This part carries the port bearing of a winch drum. Take the shaft's axis and the outer face of the side plate as datum, outward positive.

The plate is 6 mm thick, with a 52 mm hole and four M5 threads on a 62 mm circle. The bearing is a sealed 6004, 20 × 42 × 12 mm, and lies from -12 to 0. The drum is located axially at its other end, so this bearing must be able to move outward by 1 mm. The 20 mm shaft runs on to 19 mm, where the 17 mm hexagon of a rotary union begins and turns with it. Hands come near, so the turning shaft should be covered up to there.

On a snagged hose the bearing sees 325 N across the shaft. It works in spray and sun, at 40 rpm. We need 30 a year.

Everything here is round about one axis, and the bearing seat must be true to the spigot, so I turn it from aluminium 6061 bar and drill four holes. It is powder-coated with the seats masked.

The 51.94 mm spigot centres it in the plate and reaches 12 mm inward, so that the whole width of the bearing is held although the plate is only 6 mm thick. The seat is 42.02 mm, a sliding fit, and its shoulder lies at +1 mm, which gives the bearing its float. At 325 N the seat carries 325 / (42 × 12) = 0.6 MPa.

The flange is 74 mm across and 5 mm thick. From it a 40 mm nose stands out to 18 mm and covers the shaft to within 1 mm of the hexagon. Its 22 mm bore clears the shaft by about 1 mm all round. The nose also leaves room for the screw heads on the 62 mm circle.

CAD program (OpenSCAD, mm):

```openscad
// Port housing.

$fn = 96;
eps = 0.01;

CLEAR_5 = 5.5;  // clearance hole for M5

PLATE_X = 142;  // inner face
PLATE_T = 6;
OUTER_X = PLATE_X + PLATE_T;
HUB_BOLTS_R = 31;
HUB_BOLTS_COUNT = 4;
BEARING_X = 136;  // inner side of the drum's bearings
HOUSING_T = 5;
NOSE_R = 20;
nose = 13;

inner = BEARING_X - OUTER_X;
crown = nose > 0
    ? [[NOSE_R, HOUSING_T], [NOSE_R, HOUSING_T + nose, 1], [11, HOUSING_T + nose, 0.5], [11, 3], [17, 3]]
    : [[17, HOUSING_T, 0.5]];

function xy(p) = [p[0], p[1]];
function toward(a, b) = (b - a) / norm(b - a);

// Corners (u, v); a third number chamfers the corner.
function outline(points) =
    let (n = len(points))
    [for (i = [0 : n - 1])
        let (
            corner = xy(points[i]),
            back = toward(corner, xy(points[(i + n - 1) % n])),
            on = toward(corner, xy(points[(i + 1) % n])),
            cut = len(points[i]) > 2 ? points[i][2] : 0
        )
        each cut > 0 ? [corner + back * cut, corner + on * cut] : [corner]
    ];

// A round piece from half of its section, (radius, z).
module turned(points) {
    rotate_extrude()
        polygon(outline(points));
}

difference() {
    turned(concat(
        [[21.01, inner, 0.5], [25.97, inner, 0.5], [25.97, 0], [37, 0, 0.5], [37, HOUSING_T, 1]],
        crown,
        [[17, 1], [21.01, 1]]
    ));

    for (k = [0 : HUB_BOLTS_COUNT - 1])
        rotate([0, 0, 360 * k / HUB_BOLTS_COUNT])
            translate([HUB_BOLTS_R, 0, -eps])
                cylinder(d = CLEAR_5, h = HOUSING_T + 2 * eps);
}
```
